This cover closes the front of a bell turbine and washes the back of its bell. Datum: the housing's front face, forwards positive.

The housing has a 28 mm bore, with a bearing bush ending at −1.5, and four M3 holes on radius 19 (72, 162, 252, 342°). Through its face come shaping air, 4.5 mm on radius 18.5 at 126°, which must pass on forwards, and solvent at 10.3 bar, 3 mm on radius 17 at 18°, sealed by a 3 x 1 O-ring.

Turning inside at 60,000 rpm are a 22 mm journal to −1, a 19 mm hub to 12.5, then the bell's back cone, 23.4 mm across at 21.

An air ring surrounds the cover: 44.9 mm inside to 5.8, narrowing to 34.6 at 11, then bored 28 mm to 15.3. That last joint must hold 4 bar. Paint mist must not reach the bearing. 300 yearly.

Turned aluminium is enough: the cover carries little more than air and solvent pressure on four M3 screws. Its 44 mm flange, 4 mm thick, clears the air ring by 0.45 mm all round, and a 27.9 mm spigot 0.9 mm long centres it in the housing.

The journal stops 0.1 mm behind the cover. Its end faces a 23 mm recess, 0.5 mm wider all round, whose floor is 1.2 mm away. In front of the recess the bore is 20.6 mm, which leaves 0.8 mm round the hub. The bearing's spent air flows out through that gap and keeps paint back. From 10.6 the bore widens to 23.6 at the front, to follow the bell's cone.

The nose is 27.9 mm with an O-ring groove at 12 to 14, so it plugs into the air ring's bore and holds the shaping air.

For the wash, a 3 mm well takes the solvent, and a 1.2 mm jet drilled at 23° leads it inwards. It leaves through the flared mouth and strikes the bell at about 15, where the cone is 20 mm across; the spin then carries the solvent to the rim.

CAD program (CadQuery, mm):

```python
"""Front cover."""

import math
import cadquery as cq

CLEAR = {3: 3.4, 4: 4.5, 10: 10.5, 14: 14.5}
SLIP = 0.1  # taken off a spigot
EDGE = 0.4
GLAND = (2.4, 2)
SMALL_SEAL = (4.9, 0.75)
SHAPE_IN = 126
WASH = 18
AIR_D = 4.5
WASH_D = 3
BUSH_D = 28
BARREL_R = 19
BARREL_AIR_R = 18.5
WASH_R = 17
COVER_SCREWS = (72, 162, 252, 342)
COVER_D, COVER_T, COVER_L = 44, 4, 15
JET_D, JET_START_R, JET_SLANT, JET_L, JET_WELL = 1.2, 16.2, 23, 14, 2.5  # it strikes the cup's back cone, which flings the solvent on to the rim


def polar(r, *angles):
    return [(r * math.cos(math.radians(a)), r * math.sin(math.radians(a))) for a in angles]


def hole(spots, d, depth):
    """Holes from the cover's z = 0 face, flat at the end."""
    return cq.Workplane("XY").pushPoints(spots).circle(d / 2).extrude(depth)


def gland(mouth, bore, z, kind=GLAND):
    """An O-ring groove in a spigot that goes into this bore."""
    return cq.Workplane("XY", origin=(0, 0, z)).circle(mouth / 2 + 0.1).circle((bore - kind[0]) / 2).extrude(kind[1])


COVER_SPIGOT, COVER_PILOT_D, COVER_HUB_D, COVER_HUB_Z, COVER_SEAL_Z = 0.9, BUSH_D - SLIP, 32.2, 9.5, 12
COVER_BORE, COVER_MOUTH, COVER_CONE_Z = 20.6, 23.6, 10.6
COVER_RECESS = (23, 0.2)  # diameter and floor: 0.5 wider all round than the journal, which ends 1.2 behind the floor
COVER = [  # (radius, z)
    (COVER_BORE / 2, COVER_RECESS[1]),
    (COVER_RECESS[0] / 2, COVER_RECESS[1]),
    (COVER_RECESS[0] / 2, -COVER_SPIGOT),
    (COVER_PILOT_D / 2 - 0.3, -COVER_SPIGOT),
    (COVER_PILOT_D / 2, -COVER_SPIGOT + 0.3),
    (COVER_PILOT_D / 2, 0),
    (COVER_D / 2 - EDGE, 0),
    (COVER_D / 2, EDGE),
    (COVER_D / 2, COVER_T - EDGE),
    (COVER_D / 2 - EDGE, COVER_T),
    (COVER_HUB_D / 2, COVER_T),
    (COVER_HUB_D / 2, COVER_HUB_Z - 1),
    (COVER_HUB_D / 2 - 1, COVER_HUB_Z),
    (COVER_PILOT_D / 2, COVER_HUB_Z),
    (COVER_PILOT_D / 2, COVER_L - EDGE),
    (COVER_PILOT_D / 2 - EDGE, COVER_L),
    (COVER_MOUTH / 2, COVER_L),
    (COVER_BORE / 2, COVER_CONE_Z),
]
JET_PLANE = cq.Plane(
    origin=(*polar(JET_START_R, WASH)[0], SMALL_SEAL[1]),
    normal=(*polar(-math.tan(math.radians(JET_SLANT)), WASH)[0], 1),
)  # washes the back of the cup

cover = (
    cq.Workplane("XZ")
    .polyline(COVER)
    .close()
    .revolve(360, (0, 0), (0, 1))
    .cut(gland(COVER_PILOT_D, BUSH_D, COVER_SEAL_Z))
    .cut(hole(polar(BARREL_R, *COVER_SCREWS), CLEAR[3], COVER_T))
    .cut(hole(polar(BARREL_AIR_R, SHAPE_IN), AIR_D, COVER_T))
    .cut(hole(polar(WASH_R, WASH), SMALL_SEAL[0], SMALL_SEAL[1]))
    .cut(hole(polar(WASH_R, WASH), WASH_D, JET_WELL))
    .cut(cq.Workplane(JET_PLANE).circle(JET_D / 2).extrude(JET_L))
)

result = cover
```
